- Outer half of a robot's upper-arm frame: holds the elbow joint and its drive.
- Datum: X along the arm from the shoulder joint, Z to the elbow's outside. Bolts to another block at x 35.5; ends at 62.4.
- Elbow axis along Y at x 56.5, z −1.5. Bearings 3 × 6 and 3 × 7 mm, inner faces at y −3.7 and 5.1. Link, y −2.4 to −0.2, swings 150° in fluid. Worm wheel, 10.6 mm across, y 1.2 to 4.6, stays dry. Sensor board at y −7.7.
- Along X, at (y, z): gearhead 8 × 11.5 mm, then worm, 2.9, 5.58; motor 6 × 21 mm, 0.3, 13; tail of an 8 mm motor, −5.7, 5.9, up to x 61.5; cable 2.2 mm, 5.7, 11.9; cable 1.6 mm, 5, 14.1.
- Driver board beside the block, from y 7.7, z −1.5 to 10.5, up to x 53.5.
- Cover's inside: 20.9 mm wide, z −7.4 to 16.2. The forearm folds under it, into a scoop cover that needs the room up to z 0.25 before x 51. The scoop cover also shuts the fork from behind and the wheel's slot from below.
- End cap at x 62.4, on two M1.6 screws: shuts the worm's bore and the front of the wheel's slot, and takes the worm's outward thrust.
- Load: 0.65 N m rated, 1 N m peak; 136 and 209 N along the worm.
- 100 a year.

Worm and wheel must keep their distance under 209 N, so their seats belong in one stiff piece. 6061-T6 is light and mills well, and 100 a year suits a milling machine.

The link is wet and the wheel must stay dry, so each has its own slot: a fork 2.6 mm wide for the link, with 0.2 mm a side, and a slot of 3.7 mm for the wheel. The cheeks beside the fork are 1.1 mm thick, and each has a groove for an O-ring on the axle. An end wall from x 60.3 shuts off the motors. The 8 mm motor's tail sinks into it and leaves 0.75 mm.

The 6 mm motor's top lies level with the block's outside at z 16, so no wall is possible there. Its seat is left open by 3.7 mm and still wraps more than half of the motor. Two pegs milled on the joint face line this block up with its neighbour, because the walls are too thin for pressed dowels.

The model, in CadQuery:

```python
"""Elbow block. The link swings in a fork of its own, whose cheeks seal on the axle; worm, wheel and bearings lie dry behind them."""

import math
import cadquery as cq

AHEAD = (1, 0, 0)
BACK = (-1, 0, 0)
PLUS_Y = (0, 1, 0)
MINUS_Y = (0, -1, 0)
BREAK = 0.15  # broken edge of small turned pieces
BOND = 0.03  # play of a bonded seat
PITCHES = {1.6: 0.35, 2: 0.4}
PRESS = 0.01  # a bearing is pressed into its seat
B3_BORE, B3_OD, B3_WIDTH, B3_LIP = 3, 6, 2, 4.8  # lip: hole behind the outer ring
B3_SEAT = B3_OD - PRESS
B3_HEAVY_SEAT, B3_HEAVY_LIP = 7 - PRESS, 5.6
MOTOR8_D, MOTOR8_LENGTH, MOTOR8_SHORT_REACH = 8, 38, 2.5
BARE6_D, BARE6_LENGTH = 6, 21
GEARHEAD_D, GEARHEAD_LENGTH = 8, 11.5
MAGNET_H = 1
PEG_D, PEG_H = 2, 1.5  # locating pegs, milled from the solid where no wall would hold a pressed dowel
BOARD_T = 0.8
SENSOR_NOSE = 2.5
SENSOR_TAIL = 6.2
SENSOR_W = 5
SENSOR_CORNER, SENSOR_PLAY = 1.3, 0.05  # it lies in a pocket that is milled with the seats of its axis
SENSOR_RELIEF = (1.9, 1.2)  # half width and depth of the channel that clears its solder joints
AXLE_D = 4
ROLL_PINION = (0.3, 9)  # gears: module, teeth, helix
ROLL_GEAR = (0.3, 46)
WORM_WHEEL = (0.5, 19, 6.25)
WORM_D = 4.6


def pitch_radius(module, teeth, helix=0):
    return module * teeth / 2 / math.cos(math.radians(helix))


def polar(origin, distance, angle):
    return origin[0] + distance * math.cos(math.radians(angle)), origin[1] + distance * math.sin(math.radians(angle))


UPPER_W = 22.5
UPPER_IN = -8.2
UPPER_OUT = 17
UPPER_R = 9.5
ARM_WALL = 0.8
ARM_INSET = 1
ELBOW_X = 56.5
ELBOW_Z = -1.5
SCOOP_R = 13
SCOOP = ((24.5, -9.4), (29.8, -6.8), (34, -4.7), (38.4, -2.6), (42, -1.3), (45.6, -0.8), (47.8, -1.9), (49, -4.5), (51, -9.4))
ROLL_FROM = 20.1
JOINT_X = 35.5
ELBOW_TO = 62.4
CHEEK_FROM = 51
END_WALL = 60.3
ROLL_MOTOR_AT = polar((0, 0), pitch_radius(*ROLL_GEAR) + pitch_radius(*ROLL_PINION), 134)
PINION_TAIL = 1.2
COUPLING_FROM = ROLL_FROM - 0.3
ROLL_MOTOR_FACE = COUPLING_FROM + PINION_TAIL + MOTOR8_SHORT_REACH
WORM_AT = (2.9, ELBOW_Z + pitch_radius(*WORM_WHEEL) + WORM_D / 2)
ELBOW_MOTOR_AT, SEAT_GAP = (0.3, 13), 3.7  # the motor's seat is open by this gap toward the shell
THRUST_LIP = 0.6
WORM_FROM = JOINT_X + GEARHEAD_LENGTH + 0.2
THRUST_FROM = WORM_FROM + B3_WIDTH + THRUST_LIP
BLOCK_SCREWS, BLOCK_PEGS = ((-6.6, 11.8), (-8.5, 0.6)), ((-4.2, 13.3), (-5.9, 0.1))
CAP_SCREWS = ((-1.6, 10.3), (8.25, 1.5))
UPPER_FLAT = 7.4
GROOVE = (4.1, 10.6)
GROOVE_MOUTH = 2
FORK, FORK_TOP, WHEEL_SLOT, WHEEL_POCKET = (-2.6, 0), 2.8, (1.1, 4.8), 5.1  # the link's fork is wet, the wheel's slot is dry; the pocket's half length
ELBOW_SEATS = (-3.7, 5.1)
AXLE_GLAND = 0.4
AXLE_LIP = 0.4
ELBOW_AXLE_FROM = ELBOW_SEATS[0] - B3_WIDTH + 0.7  # the rest of that bearing's bore centres the magnet's holder
HOLDER_FLOOR = 0.4
ELBOW_SENSOR_RISE = 1.3
ELBOW_MAGNET_Y = ELBOW_AXLE_FROM - HOLDER_FLOOR - MAGNET_H
ELBOW_SENSOR_Y = ELBOW_MAGNET_Y - ELBOW_SENSOR_RISE
SADDLE = max(z for _, z in SCOOP) + ARM_WALL + 0.25
LEAD_SLOT_Z = WORM_AT[1] + B3_OD / 2 + 0.8
POCKET_TOP = ELBOW_Z + pitch_radius(*WORM_WHEEL) + WORM_WHEEL[0] + 0.3
ELBOW_EYE = 3.2


def drill_point(d):
    return d / 2 / math.tan(math.radians(59))


def bore(at, way, *lengths, lead=0, point=False):
    """A stepped hole through (diameter, depth) steps, with a lead-in."""
    outline, end = [], 0
    for d, depth in lengths:
        outline += [(d / 2, end), (d / 2, depth)]
        end = depth
    if lead:
        first = outline[0][0]
        outline[:1] = [(first + lead, 0), (first, lead)]
    if point:
        end += drill_point(lengths[-1][0])
    radial = cq.Vector(0, 0, 1)
    plane = cq.Plane(origin=at, xDir=radial, normal=radial.cross(cq.Vector(*way)))
    return cq.Workplane(plane).polyline([(0, 0), *outline, (0, end)]).close().revolve(360, (0, 0, 0), (0, 1, 0))


def tapped(at, way, d, depth):
    """A blind thread, drilled two pitches deeper."""
    return bore(at, way, (d, depth), (d - PITCHES[d], depth + 2 * PITCHES[d]), point=True)


def slab(x, y, z):
    """A block between two values on each axis."""
    return cq.Workplane("XY").box(x[1] - x[0], y[1] - y[0], z[1] - z[0], centered=False).translate((x[0], y[0], z[0]))


def across(x):
    """The plane square to an arm, with the arm's Y and Z."""
    return cq.Workplane("YZ", origin=(x, 0, 0))


def sideways(y):
    """The plane with X and Z, at y; it faces -Y."""
    return cq.Workplane("XZ", origin=(0, y, 0))


def window(on, x, y, radius, length):
    """A rounded rectangle between two values on each axis, extruded."""
    return (
        on.moveTo(sum(x) / 2, sum(y) / 2)
        .rect(x[1] - x[0], y[1] - y[0])
        .extrude(length)
        .edges(cq.selectors.ParallelDirSelector(on.plane.zDir))
        .fillet(radius)
    )


def upper_section(x, inset, length):
    return window(across(x), (inset - UPPER_W / 2, UPPER_W / 2 - inset), (UPPER_IN + inset, UPPER_OUT - inset), UPPER_R - inset, length)


def lobe_corner(radius):
    """What rounding about the elbow axis takes off the inner corner."""
    lobe = sideways(0).moveTo(ELBOW_X, ELBOW_Z).circle(radius).extrude(UPPER_W + 1, both=True)
    return sideways(0).moveTo(ELBOW_X + 10, ELBOW_Z - 10).rect(20, 20).extrude(UPPER_W, both=True).cut(lobe)


motor_end, trough, lead_x = JOINT_X + BARE6_LENGTH, MOTOR8_D / 2 + 0.05, ELBOW_X - SENSOR_TAIL - 3.5
(near, far), gland = ELBOW_SEATS, 2 * AXLE_GLAND
frame_length, wall = END_WALL - JOINT_X, ELBOW_TO - END_WALL

# the shell's room, less the board's flat and the cable groove
frame = (
    upper_section(JOINT_X, ARM_INSET, frame_length)
    .cut(window(across(JOINT_X), (UPPER_FLAT, 30), (-20, 30), 1, frame_length))
    .cut(window(across(JOINT_X), (GROOVE[0], 30), (GROOVE[1], 30), 1.6, frame_length))
)
# shuts the board's bay; the cables are potted in its notch
end_wall = upper_section(END_WALL, ARM_INSET, wall).cut(window(across(END_WALL), (GROOVE_MOUTH, 30), (GROOVE[1], 30), 1.6, wall))

# the roll motor's tail lies in this trough
motor_y, motor_z = ROLL_MOTOR_AT
roll_motor = (
    across(JOINT_X)
    .moveTo(motor_y, motor_z - trough)
    .threePointArc((motor_y + trough, motor_z), (motor_y, motor_z + trough))
    .lineTo(motor_y - 10, motor_z + trough)
    .lineTo(motor_y - 10, motor_z - trough)
    .close()
    .extrude(frame_length)
)

block = (
    frame.union(end_wall)
    # the hollow under the elbow block, in which the scoop cover lies
    .cut(across(JOINT_X).moveTo(0, SADDLE - SCOOP_R - 1).circle(SCOOP_R + 1).extrude(CHEEK_FROM - JOINT_X))
    .cut(roll_motor)
    .cut(bore((END_WALL, *ROLL_MOTOR_AT), AHEAD, (2 * trough, ROLL_MOTOR_FACE + MOTOR8_LENGTH + 0.15 - END_WALL)))
    .cut(lobe_corner(ELBOW_TO - ELBOW_X - 0.1))
    .cut(slab((motor_end, END_WALL), (-UPPER_W, UPPER_W), (LEAD_SLOT_Z, UPPER_OUT)))  # the motor leads cross here
    .cut(bore((JOINT_X, *WORM_AT), AHEAD, (GEARHEAD_D, GEARHEAD_LENGTH), (B3_SEAT, WORM_FROM + B3_WIDTH - JOINT_X), (B3_LIP, THRUST_FROM - JOINT_X), lead=0.15))
    .cut(bore((ELBOW_TO, *WORM_AT), BACK, (B3_SEAT, ELBOW_TO - THRUST_FROM), lead=0.2))
    .cut(slab((JOINT_X, motor_end), (ELBOW_MOTOR_AT[0] - SEAT_GAP / 2, ELBOW_MOTOR_AT[0] + SEAT_GAP / 2), (ELBOW_MOTOR_AT[1], UPPER_OUT)))
    .cut(bore((JOINT_X, *ELBOW_MOTOR_AT), AHEAD, (BARE6_D, BARE6_LENGTH), lead=0.15))
    .cut(window(across(CHEEK_FROM), FORK, (-20, FORK_TOP), 1.28, ELBOW_TO - CHEEK_FROM))
    .cut(window(cq.Workplane("XY", origin=(0, 0, UPPER_IN)), (CHEEK_FROM - 0.8, 70), WHEEL_SLOT, 1.3, ELBOW_Z + ELBOW_EYE + 0.3 - UPPER_IN))
    .cut(window(cq.Workplane("XY"), (ELBOW_X - WHEEL_POCKET, ELBOW_X + WHEEL_POCKET), WHEEL_SLOT, 1.3, POCKET_TOP))
)

# the elbow sensor's pocket ends short of the end wall; its lead leaves by a channel and a notch to the trough
sensor_x = (ELBOW_X - SENSOR_TAIL - SENSOR_PLAY, ELBOW_X + SENSOR_NOSE + SENSOR_PLAY)
sensor_z = (ELBOW_Z - SENSOR_W / 2 - SENSOR_PLAY, ELBOW_Z + SENSOR_W / 2 + SENSOR_PLAY)
channel_y = ELBOW_SENSOR_Y + SENSOR_RELIEF[1]
block = (
    block.cut(window(sideways(ELBOW_SENSOR_Y), sensor_x, sensor_z, SENSOR_CORNER, UPPER_W))
    .cut(window(sideways(channel_y), (lead_x, ELBOW_X), (ELBOW_Z - SENSOR_RELIEF[0], ELBOW_Z + SENSOR_RELIEF[0]), 1.3, UPPER_W))
    .cut(window(sideways(channel_y), (lead_x, lead_x + 2.7), (ELBOW_Z - 2, ROLL_MOTOR_AT[1] - 1.5), 1.3, UPPER_W))
    .cut(window(sideways(ELBOW_SENSOR_Y - BOARD_T), (lead_x, END_WALL - 0.5), (-10, ROLL_MOTOR_AT[1]), 1.3, UPPER_W))
)

start = -UPPER_W / 2
block = block.cut(
    bore((ELBOW_X, start, ELBOW_Z), PLUS_Y, (B3_SEAT, near - start), (B3_LIP, near + 0.1 - start),
         (B3_BORE + gland, FORK[0] - AXLE_LIP - start), (B3_BORE + 0.1, FORK[0] - start))
).cut(
    bore((ELBOW_X, UPPER_FLAT, ELBOW_Z), MINUS_Y, (B3_HEAVY_SEAT, UPPER_FLAT - far), (B3_HEAVY_LIP, UPPER_FLAT - WHEEL_SLOT[1]),
         (AXLE_D + gland, UPPER_FLAT - FORK[1] - AXLE_LIP), (AXLE_D + 0.1, UPPER_FLAT - FORK[1]), lead=0.1)
)
for at in BLOCK_SCREWS:
    block = block.cut(tapped((JOINT_X, *at), AHEAD, 1.6, 4.8))
for at in BLOCK_PEGS:
    peg = across(JOINT_X).moveTo(*at).circle((PEG_D - BOND) / 2).extrude(-PEG_H).faces("<X").edges().chamfer(BREAK)
    block = block.union(peg)
for at in CAP_SCREWS:
    block = block.cut(bore((ELBOW_TO, *at), BACK, (1.6, wall)))

result = block
```
